A guided vehicle's drive wheel swings under the chassis on a ball ring. This part is the half that stands still, and the steering pinion climbs round it. Heights are measured down from the chassis face.

- Chassis: eight M10 screws from above, on a 227 mm circle.
- Balls: forty of 12 mm, on a 187 mm circle, 14 mm down; they carry thrust, side load and tilt in one row.
- Two rubber lips run on a 189 mm bore, about 6 and 23 mm down.
- Pinion: 19 teeth, module 2.5, shifted +0.2, axis 159.25 mm from the ring's, teeth from 4 to 24 mm down; ratio close to 5.7.
- Underneath: two limit cams, each on two M4 screws 24 mm apart and 126 mm out, at 50° and 130°; one M8 stop screw 108 mm out, at 247.5°.
- The swinging plate lies 34 mm down and carries 8 mm screw heads.
- Loads: 14.7 kN up, 5.8 kN sideways, 1.4 kNm of tilt, 4.7 kN at the teeth.
- Dusty, wet floors; 600 a year.

One row of balls has to take thrust, side load and tilt, so the race is a gothic arch of 6.25 mm radius that touches each ball on two flanks. That needs a hard surface: 42CrMo4, induction hardened and ground.

The ring is turned from a rolled ring. Underside, rim, bore and race are cut in one chucking, so the teeth run true to the balls. A ratio near 5.7 with 19 pinion teeth gives 108 teeth, 275 mm over the tips, each cut 0.08 mm thin for backlash.

The M10 threads lie between race and teeth, with about 9 mm of steel to the race's bottom and 13 mm to the tooth roots. They go right through the 25 mm height, which leaves 9 mm above the plate for cams and stop heads. Cam and stop threads are blind, 9 and 12 mm deep, from below.

The model, in build123d:

```python
"""Outer ring. z runs up from its underside, so the chassis face is at z = 25; RING_Z and RACE_Z are heights above the floor."""

from math import acos, cos, degrees, hypot, pi, radians, sin, sqrt, tan
from build123d import *

PITCH = {3: 0.5, 4: 0.7, 5: 0.8, 6: 1, 8: 1.25, 10: 1.5}
TAP_DRILL = {3: 2.5, 4: 3.3, 5: 4.2, 6: 5, 8: 6.8, 10: 8.5}
DRILL_POINT = 140
EDGE = 0.5  # lead-in chamfer
PRESSURE_ANGLE = 20
RING_Z, RING_H = 233, 25
STEER_RANGE = 120
STEER_MODULE = 2.5
RING_TEETH = 108
STEER_BACKLASH = 0.08
RING_TIP_R = STEER_MODULE * (RING_TEETH / 2 + 1)
RING_FACE_R, RING_HOLES = 128.5, 8
CHASSIS_R = 113.5
RACE_R, RACE_Z, RACE_GAP = 93.5, 244, 1
BALL_D = 12
ARCH_R, BALL_PLAY = 6.25, 0.01  # four-point race
OUTER_RING = [(RACE_R + RACE_GAP, 0, EDGE), (RING_TIP_R, 0, EDGE), (RING_TIP_R, 20), (RING_TIP_R - 1.5, 21.5), (RING_FACE_R + 1, 24.2),
              (RING_FACE_R, RING_H), (RACE_R + RACE_GAP, RING_H, 3)]
SWITCH_ANGLE = 20
CAM_SCREWS = [(126, -12), (126, 12)]
CAM_ANGLES = [-90 + side * (SWITCH_ANGLE + STEER_RANGE) for side in (1, -1)]
CAM_TAP = 9
STOP_R = 108
STOP_ANGLE = 247.5
STOP_TAP = 12
HUB_BACKLASH = 0.08


def polar(r, angle):
    return r * cos(radians(angle)), r * sin(radians(angle))


def chamfered(corners):
    """The points of an outline whose corners are (r, z) or (r, z, chamfer)."""
    points = []
    for before, (r, z, *size), after in zip([corners[-1], *corners], corners, [*corners[1:], corners[0]]):
        for near in (before, after) if size else ():
            share = size[0] / hypot(near[0] - r, near[1] - z)
            points.append((r + share * (near[0] - r), z + share * (near[1] - z)))
        if not size:
            points.append((r, z))
    return points


def section(corners):
    """Half the section of a turned piece."""
    with BuildSketch(Plane.XZ) as sketch:
        Polygon(*chamfered(corners), align=None)
    return sketch.sketch


def blind_hole(d, depth, drill_d, drill_depth):
    """A tapped or reamed hole, with its drilled run-out, down from the current locations."""
    with BuildPart() as tool:
        point = drill_d / 2 / tan(radians(DRILL_POINT / 2))
        revolve(section([(0, 0), (0, -drill_depth - point), (drill_d / 2, -drill_depth), (drill_d / 2, -depth), (d / 2, -depth), (d / 2, 0)]), Axis.Z)
    add(tool.part, mode=Mode.SUBTRACT)


def tap_drill_depth(d, depth):
    return depth + round(3 * PITCH[d])


def tapped(d, depth):
    blind_hole(d, depth, TAP_DRILL[d], tap_drill_depth(d, depth))


def facing_down(z):
    return Location((0, 0, z), (180, 0, 0))


def flank(module, teeth, shift, thinner, root, tip, angle):
    """(radius, angle from the tooth's middle) along an involute flank."""
    pressure = radians(angle)
    base = module * teeth / 2 * cos(pressure)
    half = (pi / 2 + 2 * shift * tan(pressure) - thinner / module) / teeth + tan(pressure) - pressure
    start = max(root, base)
    radii = [start + (tip - start) * (k / 5) ** 1.5 for k in range(6)]
    return [(r, degrees(half - tan(acos(base / r)) + acos(base / r))) for r in radii]


def gear(module, teeth, z, shift=0.0, thinner=HUB_BACKLASH, addendum=1.1, dedendum=1.25, pressure=PRESSURE_ANGLE):
    """The outline of a spur gear at height z, with a tooth on +x; the blank's turned tips trim it."""
    root, tip = module * (teeth / 2 + shift - dedendum), module * (teeth / 2 + shift + addendum)
    side, step = flank(module, teeth, shift, thinner, root, tip, pressure), 360 / teeth
    with BuildSketch(Plane.XY.offset(z)) as sketch:
        with BuildLine():
            for middle in (k * step for k in range(teeth)):
                for way in (-1, 1):
                    Spline(*[polar(r, middle + way * angle) for r, angle in side])
                    if side[0][0] > root:
                        Line(polar(root, middle + way * side[0][1]), polar(side[0][0], middle + way * side[0][1]))
                ThreePointArc(polar(tip, middle - side[-1][1]), polar(tip, middle), polar(tip, middle + side[-1][1]))
                ThreePointArc(polar(root, middle + side[0][1]), polar(root, middle + step / 2), polar(root, middle + step - side[0][1]))
        make_face()
    return sketch.sketch


ARCH_OFFSET = (ARCH_R - BALL_D / 2 - BALL_PLAY) * sqrt(0.5)
ARCH_DEPTH = sqrt(ARCH_R**2 - ARCH_OFFSET**2) - ARCH_OFFSET


def race(z):
    """The room between the gothic arches of the slewing ring's two races."""
    with BuildSketch(Plane.XZ) as sketch:
        with BuildLine():
            tips = [(RACE_R + out * ARCH_DEPTH, z + up * ARCH_DEPTH) for out, up in ((1, 0), (0, -1), (-1, 0), (0, 1))]
            for start, end in zip(tips, [*tips[1:], tips[0]]):
                RadiusArc(start, end, ARCH_R)
        make_face()
    return sketch.sketch


with BuildPart() as ring:
    revolve(section(OUTER_RING), Axis.Z)
    revolve(race(RACE_Z - RING_Z), Axis.Z, mode=Mode.SUBTRACT)
    with PolarLocations(CHASSIS_R, RING_HOLES):
        Hole(10 / 2)
    with Locations(*[Rot(Z=angle) * Pos(x, y) * facing_down(0) for angle in CAM_ANGLES for x, y in CAM_SCREWS]):
        tapped(4, CAM_TAP)
    with Locations(Pos(*polar(STOP_R, STOP_ANGLE)) * facing_down(0)):
        tapped(8, STOP_TAP)
    extrude(gear(STEER_MODULE, RING_TEETH, -1, 0, STEER_BACKLASH), RING_H + 2, mode=Mode.INTERSECT)

result = ring.part
```
